Job: hold one wheel bearing of a rail cart between the two long beams of its side frame.

The beams are 30 mm slotted profiles, one above the other, with 70 mm between their facing sides. Each facing side has an 8.2 mm slot along the beams' common middle plane, in which M8 screw heads can slide. In line with the axle, a 6 mm hole runs upright through each beam, so that a 5 mm hexagon key reaches these heads. The axle lies halfway between the beams and is 20 mm thick. Its bearing is 20 x 32 x 7 mm, and its outer face must stand 12 mm outboard of the middle plane. The inner ring is 23.8 mm across and turns. A side panel begins 13.1 mm outboard of the same plane.

Wheel load and drive belt together press on the bearing with up to 350 N, in any direction across the axle. The block must not creep along the beams. The yearly need is 40.

The load is small, so the neighbours and the bearing's fit settle the shape. The block is 6061, milled from both sides: 70 mm high to fill the gap, 44 mm along the beams and 24 mm thick. Its outer face thus lies 12 mm from the middle plane, 1.1 mm short of the panel.

The bearing sits flush in a seat 7 mm deep and 0.02 mm under 32, so its outer ring is pressed in. Behind it the bore narrows to 29 mm. That leaves a 1.5 mm shoulder for the outer ring and clears the inner ring and the axle. At the sides 6 mm of wall remain.

Top and bottom each have an M8 thread, 12 mm deep, at mid-thickness. The drill ends 19.25 mm from the axle's centre, so 4.75 mm stays over the bore. Even at 5 kN a screw and a friction of 0.15, the two hold 1.5 kN against creeping.

CAD program (build123d, mm):

```python
"""Bearing block. z = 0 is its outer face, 12 outboard of the beams' middle plane, and z points outboard; x runs along the beams, y from beam to beam, and the axle's centre is at x = y = 0."""

from build123d import *

PROFILE = 30
CART_H = 130
UPRIGHT = CART_H - 2 * PROFILE
BLOCK_L, BLOCK_T, BLOCK_BORE, BLOCK_THREAD = 44, 24, 29, 12
PITCH = {1.6: 0.35, 2: 0.4, 3: 0.5, 4: 0.7, 5: 0.8, 6: 1, 8: 1.25}
TAP_DRILL = {3: 2.5, 4: 3.3, 5: 4.2, 6: 5, 8: 6.8}
LEAD_IN = 0.5
SEAT_PRESS = 0.02
B6804 = (20, 32, 7)
UP = (0, 0, 1)
PX = (1, 0, 0)
PY = (0, 1, 0)
ON = (Align.CENTER, Align.CENTER, Align.MIN)
BELOW = (Align.CENTER, Align.CENTER, Align.MAX)
CUT = Mode.SUBTRACT


def at(origin, z=UP, x=None):
    """A place whose z axis points along z."""
    return Plane(origin=origin, z_dir=z, x_dir=x or (PY if abs(tuple(z)[0]) > 0.999 else Vector(PX) - Vector(z).normalized() * Vector(z).normalized().X)).location


def rod(d, z0, z1, mode=Mode.ADD):
    with Locations((0, 0, z0)):
        Cylinder(d / 2, z1 - z0, align=ON, mode=mode)


def slab(x0, x1, y0, y1, z0, z1, mode=Mode.ADD):
    with Locations(((x0 + x1) / 2, (y0 + y1) / 2, z0)):
        Box(x1 - x0, y1 - y0, z1 - z0, align=ON, mode=mode)


def bore(d, depth):
    rod(d, -depth, 0, CUT)


def seat(d, depth):
    """A bore with a lead-in."""
    bore(d, depth)
    Cone(d / 2 - 1, d / 2 + LEAD_IN, 1 + LEAD_IN, align=BELOW, mode=CUT)


def tapped(d, depth):
    """A blind metric thread, drilled three pitches deeper."""
    bore(d, depth)
    bore(TAP_DRILL[d], depth + 3 * PITCH[d])


with BuildPart() as part:
    slab(-BLOCK_L / 2, BLOCK_L / 2, -UPRIGHT / 2, UPRIGHT / 2, -BLOCK_T, 0)
    seat(B6804[1] - SEAT_PRESS, B6804[2])
    bore(BLOCK_BORE, BLOCK_T)
    with Locations(*[at((0, s * UPRIGHT / 2, -BLOCK_T / 2), (0, s, 0)) for s in (-1, 1)]):
        tapped(8, BLOCK_THREAD)

result = part.part
```
